Keeps one propeller of a 35 g toy quadcopter off the walls. Heights are from the floor, distances from the motor's upright axis.
- The motor's pod is a cone, 5.7 mm in radius at 11.6 mm height and 6.0 mm at 14 mm. Above it, on the outward side, is a flat seat at 14.0 mm, the underside of the pod's head. The seat begins 3.1 mm outward; inward of that the head hangs lower. The head's outline is half an ellipse that reaches 9.5 mm outward and 6.4 mm to each side.
- One 1.4 x 6 mm screw, head 2.7 mm across, enters from below, 7.4 mm outward. Its thread begins at 15.1 mm.
- The propeller reaches 27.5 mm; its tips run between 24 and 25.7 mm height.
- A wall pushes inward with up to 0.4 N anywhere along the guard. It must not touch the blades or stay bent.
- Stay within 42 mm of the axis, measured at 45 degrees either side of outward.
- Block little of the downwash.
- A crash may bend it but leave no sharp pieces.
- 400,000 a year, from moulds without slides.

A guard that may bend but not splinter points to polypropylene, injection moulded. The rail is 2.1 mm high, centred at 24.8 mm, so it covers the full height of the blade tips. Its radius of 34 mm leaves 5.8 mm to the blades, or about 5 mm at the struts' tops, and its 104 degrees face outward, where walls come from.

Three thin struts carry it and let the wash through. They leave the saddle low, pass more than 6 mm under the blades and turn up steeply outside them. Each tapers from 2.1 mm at the root to 1.5 mm at the knee. A push beyond an outer strut loads that strut with about 0.6 N, which gives 0.6 x 8.2 / 0.33 = 15 MPa at the knee, about half of yield.

The saddle hugs the cone with 0.1 mm of play, so one screw is enough to keep it from turning. A recess for the screw's head leaves only 1.8 mm of soft plastic under clamp.

The model, in FreeCAD:

```python
"""Guard. It bends in a crash, and one screw changes it."""

import math

import FreeCAD as App
import Part
from FreeCAD import Vector

PLAY, LEAD_IN = 0.1, 0.3  # on each side, between moulded faces that locate each other
HEAD_HALF = 6.4
HEAD_TIP = 9.5
POD_R, POD_TAPER = 4.2, 0.13  # radius at the floor, and its growth with height
SCREW_HEAD_D = 2.7
CLEAR_D = 1.6
POD_SCREW_U = 7.4
POD_SCREW_Z = 12.2
SADDLE_Z, SADDLE_BACK = (11.6, 14), 3.2
RAIL_R, RAIL_Z, RAIL_W, RAIL_H, RAIL_ARC, RAIL_END = 34, 24.8, 1.3, 2.1, 104, 0.5
STRUT_ROOT_D, STRUT_D, STRUT_Z, STRUT_SPREAD, STRUT_BEND = 2.1, 1.5, 12.8, 34, 5
STRUT_PATH = [(6.8, STRUT_Z), (11, STRUT_Z), (31, 17.2), (RAIL_R - 0.5, RAIL_Z)]  # radius, z
ORIGIN, UP = Vector(0, 0, 0), Vector(0, 0, 1)


def pod_radius(z):
    return POD_R + POD_TAPER * z


def strut():
    """Stout at the saddle, it tapers to its knee and keeps that size up to the rail."""

    def bend(before, corner, after, d):
        """The start, the solid and the end of an upward bend."""
        heading = (corner - before).normalize()
        leaving = (after - corner).normalize()
        turn = heading.getAngle(leaving)
        setback = STRUT_BEND * math.tan(turn / 2)
        start = corner - heading * setback
        end = corner + leaving * setback
        centre = start + Vector(-heading.z, 0, heading.x) * STRUT_BEND
        disc = Part.Face(Part.Wire(Part.Circle(start, heading, d / 2).toShape()))
        return start, disc.revolve(centre, Vector(0, -1, 0), math.degrees(turn)), end

    p0, p1, p2, p3 = [Vector(r, 0, z) for r, z in STRUT_PATH]
    lift_start, lift, lift_end = bend(p0, p1, p2, STRUT_ROOT_D)
    knee_start, knee, knee_end = bend(p1, p2, p3, STRUT_D)

    root = Part.makeCylinder(STRUT_ROOT_D / 2, (lift_start - p0).Length, p0, lift_start - p0)
    along = knee_start - lift_end
    span = Part.makeCone(STRUT_ROOT_D / 2, STRUT_D / 2, along.Length, lift_end, along)
    riser = Part.makeCylinder(STRUT_D / 2, (p3 - knee_end).Length, knee_end, p3 - knee_end)
    riser = riser.makeFillet(RAIL_END, [max(riser.Edges, key=lambda e: e.CenterOfMass.z)])
    return root.multiFuse([lift, span, knee, riser])


low, high = SADDLE_Z

# Rail
inner, outer = RAIL_R - RAIL_W / 2, RAIL_R + RAIL_W / 2
bottom, top = RAIL_Z - (RAIL_H - RAIL_W) / 2, RAIL_Z + (RAIL_H - RAIL_W) / 2
slot = Part.Wire([
    Part.LineSegment(Vector(outer, 0, bottom), Vector(outer, 0, top)).toShape(),
    Part.Arc(Vector(outer, 0, top), Vector(RAIL_R, 0, RAIL_Z + RAIL_H / 2), Vector(inner, 0, top)).toShape(),
    Part.LineSegment(Vector(inner, 0, top), Vector(inner, 0, bottom)).toShape(),
    Part.Arc(Vector(inner, 0, bottom), Vector(RAIL_R, 0, RAIL_Z - RAIL_H / 2), Vector(outer, 0, bottom)).toShape(),
])
rail = Part.Face(slot).rotated(ORIGIN, UP, -RAIL_ARC / 2).revolve(ORIGIN, UP, RAIL_ARC)
ends = [f for f in rail.Faces if isinstance(f.Surface, Part.Plane)]
rail = rail.makeFillet(RAIL_END, [e for f in ends for e in f.Edges])

rod = strut()
struts = [rod.rotated(ORIGIN, UP, angle) for angle in (-STRUT_SPREAD, 0, STRUT_SPREAD)]

# The saddle hugs the pod under its head, where the pod's screw clamps it
ellipse = Part.Ellipse(Vector(0, 0, low), HEAD_TIP - PLAY, HEAD_HALF + LEAD_IN)
saddle = Part.Face(Part.Wire(ellipse.toShape())).extrude(Vector(0, 0, high - low))
saddle = saddle.common(
    Part.makeBox(HEAD_TIP, 2 * HEAD_TIP, high - low, Vector(SADDLE_BACK, -HEAD_TIP, low))
)
guard = rail.multiFuse(struts + [saddle])

pod = Part.makeCone(pod_radius(low) + PLAY, pod_radius(high) + PLAY, high - low, Vector(0, 0, low))
pod.rotate(ORIGIN, UP, 180)  # its seam lies behind the saddle
guard = guard.cut(pod)
guard = guard.cut(Part.makeCylinder(CLEAR_D / 2, high - low, Vector(POD_SCREW_U, 0, low)))

# the head's recess shortens the soft length that the screw clamps
half = SCREW_HEAD_D / 2 + PLAY
sides = Part.makePolygon([
    Vector(POD_SCREW_U, half, low),
    Vector(0, half, low),
    Vector(0, -half, low),
    Vector(POD_SCREW_U, -half, low),
])
tip = Part.Arc(
    Vector(POD_SCREW_U, -half, low),
    Vector(POD_SCREW_U + half, 0, low),
    Vector(POD_SCREW_U, half, low),
).toShape()
recess = Part.Face(Part.Wire(sides.Edges + [tip])).extrude(Vector(0, 0, POD_SCREW_Z - low))
guard = guard.cut(recess)

result = guard.removeSplitter()
Part.show(result)
```
